A take-out robot may lower its arm only in two stretches of its travel. Inductive switches under the moving carriage recognise these stretches by a target on the fixed beam.

- One stretch is 240 mm long, the other 720 mm. One kind of piece should serve both; 600 robots a year.
- Datum: the beam's milled steel seat, with a wall 7.5 mm thick.
- The switch faces pass 17 mm above the seat at up to 2 m/s. They detect steel at up to 4 mm and must not touch it.
- The signal must not drop out within a stretch.
- Free width on the seat: 23 mm, between a moving stop bar and the guide blocks. The switches run along its middle.
- Oil mist from a nearby rack; no load.

The switch needs steel within 4 mm, so the piece is a plain mild steel bar. At 15 mm high it leaves a 2 mm gap, half the switch's range. Square 15 mm bar is stock and leaves about 4 mm on either side in the 23 mm channel.

The length follows from the two stretches: 240 mm is the short one and a third of the long one, so a robot takes four bars. The ends are sawn square, so three bars butt together without a gap in the signal.

Two M4 screws, 200 mm apart, hold each bar from above. Their counterbores are 6 mm deep, which puts the 4 mm heads 2 mm below the top, clear of the switch. Over a screw the switch has steel 4 mm off under its middle and 2 mm off at the sides. That the signal holds there has to be tested. Sawing, drilling, counterboring and zinc plating are all it takes.

The model, in OpenSCAD:

```openscad
// Zone flag.

$fn = 96;

CLEARANCE = 4.5;    // M4
COUNTERBORE = 8;
FLAG = [240, 15, 15];
PITCH = 200;
SINK = 6;
eps = 0.01;


// A through hole with a counterbore, down from the top face.
module clear(depth, sink) {
    translate([0, 0, -depth - eps])
        cylinder(d = CLEARANCE, h = depth + 2 * eps);
    translate([0, 0, -sink])
        cylinder(d = COUNTERBORE, h = sink + eps);
}


module bar(size) {
    translate([-size.x / 2, -size.y / 2, 0])
        cube(size);
}


// One marks the short stretch, where the arm is over the mould; three in a row
// mark the long one, where it is outside the machine.
module zone_flag() {
    difference() {
        bar(FLAG);
        for (x = [-PITCH / 2, PITCH / 2])
            translate([x, 0, FLAG.z])
                clear(FLAG.z, SINK);
    }
}


zone_flag();
```
